Design the male contact for a four-way connector on a sensing cable. Datum: the rear face of the 2.55 mm thick nylon floor that it passes through, in a 1.78 mm hole.

Ahead of the datum it must present a 1.57 mm diameter, ending 14.0 mm out. There it enters a 2.2 mm hole and spreads two spring leaves, each pressing with about 1.4 N. Mating therefore pushes it back with about 1 N.

Behind the datum it takes a soldered wire, either 26 or 30 AWG, and is then buried in potting resin. Neighbouring contacts stand 4.2 mm away, centre to centre. A 4.4 mm cord knot is centred on the connector's axis, 3 mm to one side of this contact and 6.0 mm behind the datum.

It carries 10 mA at 24 V in damp rooms. Liquid resin must not run forward through the hole. Yearly need: 80,000.

At 80,000 a year, cold heading from C260 brass wire suits a small round part and makes almost no scrap. Tin plating takes solder and resists damp.

The 1.57 mm front has a 0.7 mm tip radius to open the leaves gradually. It steps up to a 1.8 mm shank, 0.02 mm larger than the hole, so the press fit closes the floor against resin. A 2.8 mm flange, 1 mm thick, sets the depth and gives the press tool a face. Once potted, it also takes the mating push on the resin behind it.

The tail is 1.8 mm across and 3 mm long, with a 1.0 mm solder cup 2.2 mm deep that takes either wire. A 0.4 mm slot across the cup vents it and shows whether solder has filled it. Flange and tail together reach 4 mm back, where the tail's edge still clears the knot by 0.7 mm.

The model, in CadQuery:

```python
"""Pin. z runs toward the tip; the brief's datum, the nylon floor's rear face, is at z = -3.5."""

import cadquery as cq

PIN_D = 1.57
PIN_OUT = 10.5
PIN_TIP_R = 0.7
SHROUD_L = 12
NOSE_L = 11.8
O_RING_CORD = 1.5
SQUEEZE = 0.35
PIN_FLOOR = -3.5
SEAT = SHROUD_L - NOSE_L - O_RING_CORD + SQUEEZE  # the nylon floor's front face
SHANK_D, FLANGE_D, FLANGE_T, TAIL_D, TAIL_L, TAIL_BORE, TAIL_DEEP, TAIL_SLOT = 1.8, 2.8, 1, 1.8, 3, 1, 2.2, 0.4
PIN_END = PIN_FLOOR - FLANGE_T - TAIL_L


def pin_outline():
    """Half outline of the pin, from its tip to its tail."""
    return (
        cq.Workplane("XZ")
        .moveTo(0, PIN_OUT)
        .lineTo(PIN_D / 2 - PIN_TIP_R, PIN_OUT)
        .tangentArcPoint((PIN_D / 2, PIN_OUT - PIN_TIP_R), relative=False)
        .lineTo(PIN_D / 2, SEAT)
        .lineTo(SHANK_D / 2, SEAT - 0.4)
        .lineTo(SHANK_D / 2, PIN_FLOOR)
        .lineTo(FLANGE_D / 2, PIN_FLOOR)
        .lineTo(FLANGE_D / 2, PIN_FLOOR - FLANGE_T)
        .lineTo(TAIL_D / 2, PIN_FLOOR - FLANGE_T)
        .lineTo(TAIL_D / 2, PIN_END)
        .lineTo(0, PIN_END)
        .close()
    )


pin = pin_outline().revolve(360, (0, 0), (0, 1))

# solder cup; its slot vents it and shows the joint
tail_end = cq.Plane(origin=(0, 0, PIN_END))
cup = cq.Workplane(tail_end).circle(TAIL_BORE / 2).extrude(TAIL_DEEP)
slot = cq.Workplane(tail_end).rect(FLANGE_D, TAIL_SLOT).extrude(TAIL_DEEP)

result = pin.cut(cup.union(slot))
```
